Over the middle bone of a finger, a powered hand orthosis needs a link that holds that bone's saddle and carries the fingertip's lever. Datum: rocker pivot, all pivots parallel.
- Rocker at (0, 0): a flat part 3.9 mm thick, with several arms from this pivot; one folds close beside this link as the finger moves. Joined by a shoulder screw, 2 mm across, 7 mm under the head, then 2.8 mm of M1.6 thread.
- Strut at (24.5, 4.5) and tip lever at (53.5, 0): both grip this link in 4 mm slots, on 1.97 mm shoulders.
- Saddle: two M1.6 screws from one side, at (45.6, 1.2) and (39.7, 2.1).
- Load: 20 N at the fingertip puts up to 40 N on the tip lever's pivot.
- Sweat, grease.
- Two a device, 200 a year.

Two neighbours grip this link and one is gripped by it, so it is a 3.9 mm tongue with a 10 mm wide fork at the rocker's end. The fork's slot is 4 mm wide and runs 13.5 mm past the pivot, much deeper than the pivot alone would need, so that the rocker's arm can fold in between the cheeks. One cheek is reamed for the shoulder, the other tapped.

From the fork, two straight arms 5.5 mm wide run through the strut's pivot to the tip lever's. The worst section is at the strut's hole: 40 N × 29.3 mm over 18.7 mm³ gives 63 MPa, which is low for 7075-T6.

The saddle's two threads, 6 mm apart, are cut straight into the front arm, so the saddle needs no nuts.

It is milled and anodised black. A 63 mm slitting saw makes the deep slot in one pass and leaves its gently curved bottom.

CAD program (CadQuery, mm):

```python
"""Middle link."""

import cadquery as cq

PIN = 2
EYE, BARREL, TONGUE, SLOT = 2.75, 10, 3.9, 4
MIDDLE_FORK = 13.5
FORK_ROOT = 2.5
HUB_SAW, CORNER = 63, 2.2  # slitting saw that leaves the slot's round bottom; inside corner
CUFF_THREAD = 1.6
MIDDLE_SCREW_PITCH = 6

ear = cq.Vector(24.5, 4.5)  # the strut's pivot
middle_end = cq.Vector(53.5, 0)  # the tip lever's pivot
saddle = 8  # from the tip lever's pivot back to the front screw

rear_length = ear.Length
front_length = (middle_end - ear).Length

# X runs from the fork to the ear, and from the ear to the tip lever's pivot
rear = cq.Plane(origin=(0, 0, 0), xDir=ear, normal=(0, 0, 1))
front = cq.Plane(origin=middle_end, xDir=middle_end - ear, normal=(0, 0, 1))

# Round-ended bars, with the inside corner rounded
front_bar = (
    cq.Workplane(front)
    .workplane(offset=-TONGUE / 2)
    .center(-front_length / 2, 0)
    .slot2D(front_length + 2 * EYE, 2 * EYE)
    .extrude(TONGUE)
)
link = (
    cq.Workplane(rear)
    .workplane(offset=-TONGUE / 2)
    .center(rear_length / 2, 0)
    .slot2D(rear_length + 2 * EYE, 2 * EYE)
    .extrude(TONGUE)
    .union(front_bar)
    .edges("|Z")
    .edges(cq.selectors.NearestToPointSelector((ear.x, ear.y - EYE, 0)))
    .fillet(CORNER)
)

# The part of the link that stands out as the barrel of the fork
barrel = (
    cq.Workplane(rear)
    .workplane(offset=-BARREL / 2)
    .moveTo(0, -EYE)
    .lineTo(MIDDLE_FORK + FORK_ROOT, -EYE)
    .lineTo(MIDDLE_FORK + FORK_ROOT, EYE)
    .lineTo(0, EYE)
    .threePointArc((-EYE, 0), (0, -EYE))
    .close()
    .extrude(BARREL)
)
saw_cut = (
    cq.Workplane(rear)
    .workplane(offset=-SLOT / 2)
    .center(MIDDLE_FORK - HUB_SAW / 2, 0)
    .circle(HUB_SAW / 2)
    .extrude(SLOT)
)
link = link.union(barrel).cut(saw_cut)

# The near cheek is reamed for the shoulder, the far one tapped M1.6.
link = link.cut(cq.Workplane(rear).circle(PIN / 2).extrude(BARREL))
link = link.cut(cq.Workplane(rear).circle(CUFF_THREAD / 2).extrude(-BARREL))

# Pivots at the ear and the tip lever
pivots = (
    cq.Workplane(front)
    .workplane(offset=-BARREL)
    .pushPoints([(-front_length, 0), (0, 0)])
    .circle(PIN / 2)
    .extrude(2 * BARREL)
)

# Screws of the middle saddle
middle_screws = (
    cq.Workplane(front)
    .workplane(offset=-BARREL)
    .pushPoints([(-saddle - MIDDLE_SCREW_PITCH, 0), (-saddle, 0)])
    .circle(CUFF_THREAD / 2)
    .extrude(2 * BARREL)
)

result = link.cut(pivots).cut(middle_screws)
```
